Twenty of these are needed a year, two for each small indoor robot. The piece is one side of the box body: it holds the wheel axle and a servo that lifts a leg. Measure x from the axle, negative toward the nose, and z from the floor. The axle is at z = 27, with a 4.46 mm journal and a 6 mm shoulder against the inner face; a drop puts 70 N upward on it. The servo shaft is at x = -41.3, z = 40.6. Its 22.6 x 12.2 mm case lies lengthwise, centred 5.3 mm behind the shaft, with ear holes for 2.2 mm screws 27.8 mm apart; it gives 0.18 N m. Three 2 mm sheets meet the wall. The deck, at z = 47 to 49, has tabs at x = -58 to -53.5, -19 to -15 and 2 to 6. The front sheet, at x = -57 to -55, has a 5.5 mm tab at z = 41.25. The rear sheet, at x = 4 to 6, has a 6 mm tab at z = 35.

Everything that meets this wall does so through a hole or an edge notch, so a laser-cut 2 mm acrylic plate does the job. It measures 63 x 27 mm, with 4 mm radii at the lower corners.

The axle is bonded into a 4.6 mm hole, which leaves 0.14 mm for adhesive. In the drop the wall sees 70/(4.5 x 2) = 7.8 MPa, low for acrylic. The force is upward, where the sheet is deep; below the hole 2.7 mm remains.

The servo window is 23.3 x 12.7 mm, so cases of slightly different make still fit. Its ears lie on the inner face, and 2.4 mm holes pass their screws. About 2 mm of wall remains above the window, where the cemented deck backs it.

The notches are 0.3 mm longer than their tabs, for easy assembly. The outline carries no handed feature, so one piece serves both sides.

The model, in CadQuery:

```python
"""Side wall, drawn flat: x runs from the axle as in the brief, and y is the brief's z, the height above the floor."""

import cadquery as cq

SHEET = 2  # cast sheet, picked to within 0.1
TAB_PLAY = 0.3
ST2_2_CLEAR = 2.4
GLUE_PLAY = 0.1  # metal and nylon are bonded to the acrylic with two-part methacrylate, cold and without pressure
NOSE_X, WALL_X, TAIL_X = -58, -57, 6
DECK_TOP = 49
DECK_UNDER = DECK_TOP - SHEET
DECK_TABS = ((NOSE_X, -53.5), (-19, -15), (2, TAIL_X))
WALL_BOTTOM, WALL_CORNER = 22, 4
FRONT_WALL_H, FRONT_TAB = 11.5, 5.5
REAR_TAB = 6
REAR_TAB_Z = 35
SERVO_L = 22.6
SERVO_AXIS = 6
SERVO_MID = SERVO_AXIS - SERVO_L / 2
EAR_PITCH = 27.8
SERVO_WINDOW = (23.3, 12.7)  # takes any 9 g case up to 23 x 12.4
LIFT_X, LIFT_Z = -41.3, 40.6
TYRE_BORE, TYRE_CORD = 47, 3.5  # a P46 O-ring, stretched 3% by the rim
AXLE_Z = TYRE_BORE / 2 + TYRE_CORD
PIVOT_D = 4.5


def patch(x0, x1, y0, y1):
    """A rectangle between two corners, as thick as the sheet."""
    return cq.Workplane("XY").box(abs(x1 - x0), abs(y1 - y0), SHEET).translate(((x0 + x1) / 2, (y0 + y1) / 2, 0))


def servo_cutout():
    """Window and ear holes for an SG90, about the case's middle."""
    return (
        cq.Workplane("XY")
        .rect(*SERVO_WINDOW)
        .rarray(EAR_PITCH, 1, 2, 1)
        .circle(ST2_2_CLEAR / 2)
        .extrude(SHEET / 2, both=True)
    )


front_tab_z = DECK_UNDER - FRONT_WALL_H / 2
wall = patch(WALL_X, TAIL_X, WALL_BOTTOM, DECK_TOP).edges("|Z").edges("<Y").fillet(WALL_CORNER)
for x0, x1 in DECK_TABS:
    wall = wall.cut(patch(x0 - TAB_PLAY / 2, x1 + TAB_PLAY / 2, DECK_UNDER, DECK_TOP))
wall = (
    wall.cut(cq.Workplane("XY").box(SHEET, FRONT_TAB + TAB_PLAY, SHEET).translate((WALL_X + SHEET / 2, front_tab_z, 0)))
    .cut(cq.Workplane("XY").box(SHEET, REAR_TAB + TAB_PLAY, SHEET).translate((TAIL_X - SHEET / 2, REAR_TAB_Z, 0)))
    .cut(servo_cutout().translate((LIFT_X - SERVO_MID, LIFT_Z, 0)))
    .cut(cq.Workplane("XY").center(0, AXLE_Z).circle((PIVOT_D + GLUE_PLAY) / 2).extrude(SHEET / 2, both=True))
)

result = wall
```
